Front half of a toy robot's chest and helmet, 100,000 a year; no mould slides. Datum: seam plane, centre line, top of the skirt's collar (z = 0).

- Collar: oval opening, half width 26.2 mm, 29.7 deep in front; ledge 2.4 thick; anti-twist ribs 1.1 wide at x ±9.
- Arms: 16 mm spigots at z 47.5, flange faces at x ±47.6, rubber rings at ±48.9 for a 16.3 bore. A stop lug (x 52 to 55) presses 445 N on 5 × 2.7 mm, 14.7 in front of the axis.
- Back half: 2.6 mm screws from behind at (x, z) ±36, 63.5; ±31, 21.5; 0, 101.5. Its 8 mm screw tubes meet this part's bosses 18 forward of the seam, the top one at the seam.
- Key panel: face centre 49.5 forward, z 31.5, its top leaning 18 degrees forward; its screws pull a board, 18 behind the face, forward against this part. Five keys and four 5.5 mm bosses, at (x, up the face) ±8.5, 10.5 and ±12.5, -19.5, reach the board through a window.
- Visor: flat seat 12.5 forward; 3 mm pegs at ±15, 90.5; 5 mm lamp between.
- Ears: 3 mm stems in the seam, rising 21 degrees from z 82.
- Head: 110 N downward.
- Hand lamps: two 1.1 mm leads through each spigot, gripped at x ±31, z 47.5 between ribs of both halves.

Arms and ears have to be caught, so the seam passes through each of their holes. They are laid in from behind, and the shell draws straight off its core without a slide. It is injection moulded in ABS with 1.7 mm walls, chest and helmet in one piece.

At the waist a flange 2.4 mm thick reaches 3 mm under the collar's ledge, with 0.2 mm of play. Notches in it take the two ribs.

Each shoulder has a 2 mm bearing rib with half of a 16.3 mm hole. A 2.4 mm ledge ties that rib to the chest's end and stops the lug. The pressure there is 445 / (5 × 2.7) = 33 MPa, high for ABS, so the stop needs a test.

Five 5.5 mm bosses take the screws, and a 1.5 mm lip aligns the seam. Two ribs at x ±22.8 end at the board, so the panel's screws clamp the chest between panel and board.

The part in build123d (millimetres):

```python
"""Chest front. z is up and the face looks toward -y; the brief's z = 0, the top of the collar, is z = 155.5 here."""

import math
from bisect import bisect
from functools import cache
from itertools import accumulate
from build123d import *

WALL = 1.7
THIN = 1.6
DRAFT = 1.0  # degrees on walls, half of it on ribs and bosses
CORNER_R, ROOT_R = 0.8, 0.5  # inside corners between walls; at the roots of ribs and bosses
LIP_H, LIP_AT, LIP_PLAY = 1.5, 0.9, 0.15  # the step in every seam: its height, how far under the skin it lies, its play
LINE_W, LINE_DEEP = 0.7, 0.4  # styling grooves
BOSS_D = 5.5
PILOT_D = 2.08
CLEAR_D = 2.9
WELL_D = 8
WELL_BORE = 5.4
SOCKET = 1.2
LED_D, PEG_D, PEG_PLAY = 5, 3, 0.2
COLLAR_Z = 155.5
NECK, WAIST_PLAY = (28, 31.5, 24.5), 0.2
WAIST_T, WAIST_IN, WAIST_OUT, WAIST_KEY_X, WAIST_KEY_T = 2.4, 2, 1.2, 9, 1.1  # collar's ledge and chest's flange; spigot inside the neck, flange outside it
SHOULDER_Z, CHEST_X = 203, 57
CHEST_ROWS = [(0, 156.5, 236.5, 47, 39, 2.35), (15, 157, 236.2, 46, 38.5, 2.35), (30, 159, 235.5, 42.5, 37, 2.3), (44, 166, 233.5, 35.5, 33, 2.2), (58.5, 178, 228, 24, 24.5, 2)]
CHEST_LINES = [[(56, 203.5), (44, 202), (33, 200.5), (22, 197.5)], [(44, 202), (42, 199), (28.5, 196), (25, 198.3)]]
CHEST_WINDOW = [(0, 213.5), (8.5, 213.5), (12.5, 203), (19.5, 190), (16, 166.5), (11, 166.5), (5, 168.5), (0, 168.5)]
CHEST_SCREWS = [(s * x, y, z) for x, y, z in ((36, -18, 219), (31, -18, 177)) for s in (1, -1)] + [(0, 0, 257)]
HEAD_Z, HEAD_R, FACE_Y = 237.5, 29.5, -12.5
CREST_W, CREST_H, BROW_R = 21, 3, 28.6
VISOR_R, VISOR_Y, VISOR_PEG, VISOR_LAMP_Z = 27, -4.5, (15, 246), 246
EAR_D = 16
EAR_RISE = 21
EAR_SEAT = 29.7
SPEAKER_AT, GRILLE = (0, 29, 199), ((0, 1), (4.5, 6), (9, 12), (13.5, 18))  # rings of sound holes: radius, count
PANEL_AT = (0, -49.5, 187)
PANEL_LEAN = 18
BOARD_DEEP = 18
SPIGOT_D = 16
SPIGOT_PLAY = 0.3
SEAT_X = 48.9
SEAT_T = 2
LUG_R = 18
LUG_HALF = 9.2
LUG_PAD = 5
LEDGE_T = 2.4
SWING = (-5, 185)
WIRE_D = 1.1
CHEST_GRIP_X = 31
GRIP_T = 1.1
LEAN = math.tan(math.radians(DRAFT))
PAST = LIP_H + 0.3  # the room in a half shell reaches so far past its seam
FRONT = -1
CUT = Mode.SUBTRACT
UP = Vector(0, 0, 1)


def dipped(y, z, dip):
    """A plane at (0, y, z) whose normal points forward and down by dip."""
    return Plane((0, y, z), (1, 0, 0), (0, -math.cos(math.radians(dip)), -math.sin(math.radians(dip))))


PANEL = dipped(*PANEL_AT[1:], PANEL_LEAN)
EARS = [Plane((0, 0, HEAD_Z), (0, s, 0), (s * math.cos(math.radians(EAR_RISE)), 0, math.sin(math.radians(EAR_RISE)))) for s in (1, -1)]


def both(half):
    """A whole outline from its right half, which starts and ends on the middle line."""
    whole = half + [(-x, y) for x, y in half[-2:0:-1]]
    return [p for p, a, b in zip(whole, whole[-1:] + whole, whole[1:] + whole[:1]) if not a[1] == p[1] == b[1]]


def prism(points, plane, start, end):
    return Solid.extrude(Face(Wire.make_polygon([plane.from_local_coords((*p, start)) for p in points])), plane.z_dir * (end - start))


def turned(points, plane=Plane.XY):
    """A profile of (radius, height) turned about the plane's normal."""
    return Solid.revolve(Face(Wire.make_polygon([plane.from_local_coords((0, r, h)) for r, h in points])), 360, Axis(plane.origin, plane.z_dir))


def post(at, way, d, length, lean=LEAN / 2):
    """A round post of diameter d at its tip, growing with its draft along way."""
    plane = Plane(at, z_dir=way)
    return Solid.make_cone(d / 2, d / 2 + length * lean, length, plane) if lean else Solid.make_cylinder(d / 2, length, plane)


def pilot(at, way, length, d=PILOT_D):
    """The drafted hole in which a screw forms its thread."""
    return post(Vector(at) + Vector(way) * length, -Vector(way), d - length * LEAN, length)


def block(xs, ys, tip, root, lean=LEAN / 2, plane=Plane.XY):
    """A rib or pocket, xs by ys at its tip, growing with its draft toward its root."""
    frame = lambda g, z: Wire.make_polygon([plane.from_local_coords((x, y, z)) for x, y in ((min(xs) - g, min(ys) - g), (max(xs) + g, min(ys) - g), (max(xs) + g, max(ys) + g), (min(xs) - g, max(ys) + g))])
    return Solid.make_loft([frame(0, tip), frame(lean * abs(root - tip), root)], ruled=True)


def span(middle, size):
    return middle - size / 2, middle + size / 2


def well(at, way, length):
    """The tube in which a screw's head sits: its body, and its socket for the boss, clearance hole and counterbore."""
    at, way = Vector(at), Vector(way)
    r, s, b = CLEAR_D / 2, BOSS_D / 2 + 0.15, WELL_BORE / 2
    bore = [(0, -SOCKET), (s + 0.15, -SOCKET), (s, 0), (r, 0), (r, THIN), (b, THIN), (b + length * LEAN / 2, length), (0, length)]
    return post(at - way * SOCKET, way, WELL_D, length), turned(bore, Plane(at, z_dir=way))


def wire_grip(plane, slotted):
    """A rib from the shell to the seam, across two leads that run along the plane's y. They are pushed into its slot; the other half's rib shuts it."""
    rib = block((-3, 3), span(0, GRIP_T), 0, 50, LEAN / 2, plane)
    return rib.cut(block(span(0, WIRE_D), (-2, 2), 2 * WIRE_D + 0.2, -1, 0, plane)) if slotted else rib


def depth(body, at, way):
    """How far it is from a point to the far side of a body."""
    return max((p - Vector(at)).dot(Vector(way)) for p, _ in body.find_intersection_points(Axis(at, way)))


def inside_corners(part, where=lambda point: True):
    """The edges at which two faces meet in a sharp inside corner; where picks among them by their middles."""
    sides, corners = {}, []
    for face in part.faces():
        for edge in face.edges():
            sides.setdefault(edge, []).append((face, edge))
    for (one, edge), (other, _) in (pair for pair in sides.values() if len(pair) == 2):
        a, b = one.normal_at(edge @ 0.5), other.normal_at(edge @ 0.5)
        if a.get_angle(b) > 35 and a.cross(b).dot(edge % 0.5) < 0 and where(edge @ 0.5):
            corners.append(edge)
    return corners


def room_corners(shell, room, way, where=lambda point: True):
    """The inside corners that the core forms in a half shell, clear of its lip and of the slots for wires."""
    return inside_corners(shell, lambda point: point.dot(way) > 2 * LIP_H and where(point) and room.is_inside(point, 0.01))


def seam(body, normal, zone, outer, inner, start, end):
    """A strip along a half shell's seam, from outer to inner inside its skin and from start to end along the normal."""
    rim = max((f for f in body.faces().filter_by(GeomType.PLANE) if abs(f.center().dot(normal)) < 1e-4), key=lambda f: f.area).outer_wire()
    smooth = lambda e: Edge.make_spline([e @ (k / 16) for k in range(17)]) if e.geom_type == GeomType.OFFSET else e
    wide, narrow = (Face(Wire([smooth(e) for e in rim.offset_2d(-inset).edges()])) for inset in (outer, inner))
    band = wide.cut(narrow)
    return [strip for face in band.faces() for strip in Solid.extrude(face.translate(normal * start), normal * (end - start)).intersect(zone).solids()]


def lip(body, way, zone, inner=WALL + 1):
    """The tongue on the seam of the half shell that lies along way; hollowing the shell gives its inner face."""
    return seam(body, -way, zone(0), LIP_AT + LIP_PLAY, inner, 0, LIP_H)


def rebate(body, way, zone):
    return seam(body, way, zone(0.3), LIP_AT, WALL + 0.7, -0.5, LIP_H + 0.1)


def lines(paths, skin, reach):
    """Styling grooves: paths of (x, z), sunk into a skin that faces forward."""
    with BuildPart() as grooves:
        with BuildSketch(Plane.XZ.offset(reach[0])):
            for a, b in (pair for path in paths for pair in zip(path, path[1:])):
                SlotCenterPoint((Vector(a) + Vector(b)) / 2, b, LINE_W)
        extrude(amount=reach[1] - reach[0])
        add(skin.translate((0, LINE_DEEP, 0)), mode=CUT)
    return grooves.part


def even(rows, count):
    """Rows at even steps along curves that pass through the given ones and never overshoot them."""
    steps = [math.hypot(b[0] - a[0], max(abs(v - u) for u, v in zip(a[1:], b[1:]))) for a, b in zip(rows, rows[1:])]
    rates = [[(v - u) / h for u, v in zip(a, b)] for a, b, h in zip(rows, rows[1:], steps)]
    slopes = [rates[0], *([2 * p * q / (p + q) if p * q > 0 else 0 for p, q in zip(a, b)] for a, b in zip(rates, rates[1:])), rates[-1]]
    out = []
    for i in range(count):
        s, k = i * sum(steps) / (count - 1), 0
        while k < len(steps) - 1 and s > steps[k]:
            s, k = s - steps[k], k + 1
        t, h = s / steps[k], steps[k]
        out.append([(1 + 2 * t) * (1 - t) ** 2 * a + t * (1 - t) ** 2 * h * p + t * t * (3 - 2 * t) * b + t * t * (t - 1) * h * q for a, b, p, q in zip(rows[k], rows[k + 1], slopes[k], slopes[k + 1])])
    return out


def arch(centre, across, out, n, lean=1.5 * LEAN):
    """Half an oval on the chord centre +- across, bulging by out; n is 2 for an ellipse and more for a fuller one. Its ends lean in, for draft."""
    turns = [k * math.pi / 200 for k in range(201)]
    rise = [math.sin(t) ** (2 / n) if 0 < k < 200 else 0 for k, t in enumerate(turns)]
    taper = lean * out.length / across.length
    fine = [centre + across * ((1 - taper * r) * math.copysign(abs(math.cos(t)) ** (2 / n), math.cos(t))) + out * r for t, r in zip(turns, rise)]
    run = [0, *accumulate((b - a).length for a, b in zip(fine, fine[1:]))]
    spots = [(bisect(run, s := run[-1] * k / 12) - 1, s) for k in range(1, 12)]
    points = [fine[0], *(fine[i] + (fine[i + 1] - fine[i]) * ((s - run[i]) / (run[i + 1] - run[i])) for i, s in spots), fine[-1]]
    ends = [(out * way - across * taper).normalized() * (run[-1] / 12) for way in (1, -1)]
    return Wire([Edge.make_spline(points, ends, parameters=list(range(13)), scale=False), Edge.make_line(points[-1], points[0])])


def oval(side, sizes, rows, past=0.0):
    """Half an upright oval column through rows of (z, set in by, way its top falls from the seam)."""
    deep = sizes[1] if side == FRONT else sizes[2]
    return Solid.make_loft([arch(Vector(0, -side * past, z), Vector(sizes[0] - inset, 0, 0), Vector(0, side, -0.6 * LEAN * fall) * (deep - inset + past), 2.15) for z, inset, fall in rows], ruled=True)


def half_space(side, start=0.0):
    return block((-150, 150), (side * start, side * 150), -20, 300, 0)


FLANGE_TOP = COLLAR_Z - WAIST_T - WAIST_PLAY
FLANGE_FOOT = FLANGE_TOP - WAIST_T


def waist_keys(side, play=0.0):
    """Ribs that prop the collar's ledge, and keep the chest from twisting by notches in its flange.."""
    plane = Plane((0, 0, 0), (1, 0, 0), (0, side, 0))
    return [block(span(s * WAIST_KEY_X, WAIST_KEY_T + play), (-side * (FLANGE_FOOT - 1), -side * (COLLAR_Z - 1)), 15, 45, LEAN / 2, plane) for s in (1, -1)]


@cache
def barrel(side, wall=0.0, past=0.0):
    """Half the chest's barrel, set in by wall and reaching past the seam."""
    rows, wires = even([(-r[0], *r[1:]) for r in CHEST_ROWS[:0:-1]] + CHEST_ROWS, 15), []
    for k, row in enumerate(rows):
        a, b = rows[max(k - 1, 0)], rows[min(k + 1, len(rows) - 1)]
        low, top, front, back = (row[i] + wall * math.hypot(1, (b[i] - a[i]) / (b[0] - a[0])) * (1 if i == 1 else -1) for i in range(1, 5))
        wires.append(arch(Vector(row[0], -side * past, (low + top) / 2), UP * (top - low) / 2, Vector(0, side, 0) * ((front if side == FRONT else back) + past), row[5]))
    return Solid.make_loft(wires)


def neck(side, wall=0.0, past=0.0):
    return oval(side, NECK, [(COLLAR_Z + wall, wall, -1), (COLLAR_Z + 17, wall - 3.4, 0)], past)


def helmet(wall):
    """The dome with its crest, flat in front where the visor sits."""
    r, crest, half = HEAD_R - wall, HEAD_R + CREST_H - wall, CREST_W / 2 - wall
    with BuildPart() as dome:
        with BuildSketch(Plane.YZ.rotated((0, 0, 90)).shift_origin((0, 0, HEAD_Z))):
            with BuildLine():
                RadiusArc((0, r), (r, 0), r)
                TangentArc((r, 0), (r + 2.2, -5), tangent=(0, -1))
                Polyline((r + 2.2, -5), (r - 6, -18), (0, -18), (0, r))
            make_face()
        revolve(axis=Axis.Z)
        with BuildPart(mode=Mode.ADD):
            add(turned([(0, -half - 2), (r - 6, -half - 2), (crest - 1.4, -half + 0.8), (crest - 0.5, -half + 2.2), (crest, 0), (crest - 0.5, half - 2.2), (crest - 1.4, half - 0.8), (r - 6, half + 2), (0, half + 2)], Plane((0, 0, HEAD_Z), (0, 0, -1), (1, 0, 0))))
            add(prism([(-40, HEAD_Z - 40), (40, HEAD_Z - 40), (40, HEAD_Z - 12), (0, HEAD_Z - 12), (-40, HEAD_Z)], Plane.YZ, -20, 20), mode=CUT)
            add(prism([(FACE_Y - 6, HEAD_Z + 23.5 - wall), (-3.5, HEAD_Z + 33 - wall), (-3.5, 300), (-40, 300), (-40, HEAD_Z - 20), (FACE_Y - 6, HEAD_Z - 20)], Plane.YZ, -20, 20), mode=CUT)
        add(half_space(FRONT, -FACE_Y - wall), mode=CUT)
    return dome.part


VISOR = Plane((0, FACE_Y, HEAD_Z), (1, 0, 0), (0, -1, 0))
VISOR_RIM = math.sqrt(VISOR_R**2 - (FACE_Y - VISOR_Y) ** 2)


@cache
def chest_body(side, wall=0.0):
    """Half the chest as a solid; with a wall, the room inside it."""
    past, end, lean = PAST * bool(wall), CHEST_X - wall, 0.6 * LEAN * 60
    with BuildPart() as body:
        add(barrel(side, wall, past))
        add(prism([(end, 0), (end - lean, 60), (lean - end, 60), (-end, 0), (lean - end, -60), (end - lean, -60)], Plane.XY, 100, 300), mode=Mode.INTERSECT)
        add(neck(side, wall, past))
        add(helmet(wall).cut(half_space(-side, past)))
        add(oval(side, NECK, [(z, WAIST_IN + wall, 0) for z in (FLANGE_TOP - 1 - 4 * past, COLLAR_Z + 4)], past))  # spigot into the collar
        if not wall:
            spigot_room = oval(side, NECK, [(z, WAIST_IN - WAIST_PLAY / 2, 0) for z in (FLANGE_FOOT - 2, COLLAR_Z)])
            notches = [key.cut(spigot_room) for key in waist_keys(side, 2 * WAIST_PLAY)]
            add(oval(side, NECK, [(FLANGE_FOOT, -WAIST_OUT, -1), (FLANGE_TOP, -WAIST_OUT, 1)]))  # its flange
            fillet(inside_corners(body.part, lambda p: p.Z < COLLAR_Z + 1), ROOT_R)  # in the waist's groove
            add(notches, mode=CUT)
            add([turned([(0, EAR_SEAT - 4), (EAR_D / 2 + 2.2, EAR_SEAT - 4), (EAR_D / 2 + 0.7, EAR_SEAT - 0.15), (0, EAR_SEAT)], ear).cut(half_space(-side)) for ear in EARS])
            if side == FRONT:
                add(turned([(VISOR_RIM + 0.15, -1), (VISOR_RIM + 0.15, 1.2), (BROW_R - 1, 1.2), (BROW_R - 0.2, 0), (BROW_R, -7), (VISOR_RIM - 3, -7)], VISOR))
    return body.part.solid()


LUG_KNEE = Vector(LUG_PAD - LUG_R, 0.6 * LEAN * (LUG_R - LUG_PAD) - LUG_HALF)  # y and z where the pad begins that lands on the ledge


def shoulder_ribs(side):
    """The inner bearing of each shoulder, the ledge that ties it to the chest's end and stops the lug, and the grip for the leads.."""
    plane, ribs = Plane((0, 0, SHOULDER_Z), (1, 0, 0), (0, side, 0)), []
    drop = (LUG_R - LUG_PAD / 2) * LEAN / 2 - LUG_KNEE.rotate(Axis.Z, -SWING[0]).Y
    for s in (1, -1):
        ribs.append(block(span(s * SEAT_X, SEAT_T), (-40, 40), 0, 45, LEAN / 2, plane))
        ribs.append(block((s * SEAT_X, s * CHEST_X), (side * drop, side * (drop + LEDGE_T)), 0, 45, LEAN / 2, plane))
        ribs.append(wire_grip(Plane((s * CHEST_GRIP_X, 0, SHOULDER_Z), UP, (0, side, 0)), side == FRONT))
    return ribs


def grille():
    x, y, z = SPEAKER_AT
    return [(x + r * math.cos(2 * math.pi * k / n), y, z + r * math.sin(2 * math.pi * k / n)) for r, n in GRILLE for k in range(n)]


def ear_holes():
    return [post(ear.origin + ear.z_dir * (HEAD_R - 4), ear.z_dir, PEG_D + 0.2, 6, 0) for ear in EARS]


def spigot_hole(s):
    return post((s * (SEAT_X - 3), 0, SHOULDER_Z), (s, 0, 0), SPIGOT_D + SPIGOT_PLAY, CHEST_X - SEAT_X + 5, 0)


side = FRONT

skin, room, way = chest_body(side), chest_body(side, WALL), Vector(0, side, 0)
zone = lambda grow: block(span(0, 2 * (SEAT_X - 3 + grow)), (-5, 5), 164 - grow, 250, 0).cut(block(span(0, 2 * (HEAD_R + 5 - grow)), (-9, 9), 225, 260, 0))
with BuildPart() as inside:
    add(room)
    add(shoulder_ribs(side), mode=CUT)
    if side == FRONT:
        add([post(at, way, BOSS_D, 40 if at[1] else -FACE_Y) for at in CHEST_SCREWS], mode=CUT)
        behind_board = block((-60, 60), (-60, 60), -BOARD_DEEP, -80, 0, PANEL)
        add([block(span(s * 22.8, THIN), (184, 198), 25, 50, LEAN / 2, Plane.XZ).cut(behind_board) for s in (1, -1)], mode=CUT)  # the board bears on these
    else:
        add([well(at, way, 55)[0] for at in CHEST_SCREWS], mode=CUT)
        seat = Plane(SPEAKER_AT, z_dir=way)
        add(turned([(18.2, -1.5), (19.4, -1.5), (19.6, 15), (16.7, 15), (17, 0), (18.1, 0)], seat), mode=CUT)  # ring for a 36 mm speaker
with BuildPart() as shell:
    add(skin)
    fillet(inside_corners(shell.part, lambda p: COLLAR_Z + 1 < p.Z < COLLAR_Z + 12), CORNER_R)  # where the neck leaves the chest
    if side == FRONT:
        add(lip(skin, way, zone))
    else:
        fillet(inside_corners(shell.part, lambda p: abs(p.X) < CREST_W and p.Z > HEAD_Z - 4), ROOT_R)  # beside the crest
    add(inside.part, mode=CUT)
    fillet(room_corners(shell.part, room, way, lambda p: abs(p.Y - SPEAKER_AT[1]) > 0.01), ROOT_R)  # all but the speaker's seat
    if side == FRONT:
        add([pilot(at, way, depth(room, at, way)) for at in CHEST_SCREWS], mode=CUT)
        add(prism(both(CHEST_WINDOW), Plane.XZ, 26, 60), mode=CUT)
        add([post((x, FACE_Y - 1, z), -way, d + PEG_PLAY, WALL + 1.5, 0) for x, z, d in ((*VISOR_PEG, PEG_D), (-VISOR_PEG[0], VISOR_PEG[1], PEG_D), (0, VISOR_LAMP_Z, LED_D))], mode=CUT)
        add(lines([[(s * x, z) for x, z in path] for path in CHEST_LINES for s in (1, -1)], barrel(FRONT), (18, 55)), mode=CUT)
    else:
        add([post(Vector(at) - way * SOCKET, way, WELL_D, SOCKET - at[1] + 0.5) for at in CHEST_SCREWS])
        add(rebate(skin, way, zone), mode=CUT)
        add([well(at, way, 55)[1] for at in CHEST_SCREWS], mode=CUT)
        add([post(at, way, 2.4, 15, 0) for at in grille()], mode=CUT)
    add([*ear_holes(), spigot_hole(1), spigot_hole(-1)], mode=CUT)

result = shell.part
```
